A radio-controlled mower needs a second antenna low at the front, where its metal hood can't shade the signal. It hangs under a steel cross tube, 50 mm wide, with a flat underside. The antenna has a 12 mm round foot and an M6 thread 12 mm long, and is held by a lock nut 7 mm high and 10 mm across flats. Its axis must be level and at least 20 mm below the tube, so a spanner can turn the nut. Its whip reaches 105 mm to one side, and brush may drag at the middle of that with 100 N. It lives in rain and mud. One per machine, 200 a year.

This is a bracket for one small nut, so a flat lug welded to the tube is enough. It is laser cut from 3 mm S235 and coated with the frame.

The thread limits the thickness: 3 mm of plate and 7 mm of nut use 10 of its 12 mm. The 6.6 mm hole sits 24 mm below the tube, which gives the spanner its room. Round it the lug has a 10 mm radius, so the antenna's 12 mm foot seats fully and no corner catches brush.

Towards the tube it widens to 30 mm, where the bending is greatest. There 100 N × 24 mm = 2.4 N m, over 30 × 3² / 6 = 45 mm³, makes 53 MPa. The whip adds 100 N × 52 mm of twist; over 20 × 3² / 3 = 60 mm³ at the narrow end that is 87 MPa of shear. S235 stands both.

The part in CadQuery (millimetres):

```python
"""Antenna tab, drawn upside down: the tube's underside is at y = 0, and y points down from it."""

from math import asin, cos, degrees, radians, sin
import cadquery as cq

antenna_hole = 6.6
antenna_drop = 24
antenna_tab_t = 3


def polar(r, angle):
    return r * cos(radians(angle)), r * sin(radians(angle))


def lug(width, height, r, hole, t):
    """Stands on y = 0, with its eye height above."""
    lean = degrees(asin((width / 2 - r) / height))
    foot_x, foot_y = polar(width / 2, lean)
    mid_x, mid_y = polar(width / 2, lean / 2)
    eye_x, eye_y = polar(r, lean)
    return (
        cq.Workplane("XY")
        .moveTo(-width / 2, 0)
        .lineTo(width / 2, 0)
        .threePointArc((mid_x, mid_y), (foot_x, foot_y))
        .lineTo(eye_x, height + eye_y)
        .threePointArc((0, height + r), (-eye_x, height + eye_y))
        .lineTo(-foot_x, foot_y)
        .threePointArc((-mid_x, mid_y), (-width / 2, 0))
        .close()
        .moveTo(0, height)
        .circle(hole / 2)
        .extrude(t / 2, both=True)
    )


result = lug(30, antenna_drop, 10, antenna_hole, antenna_tab_t)
```
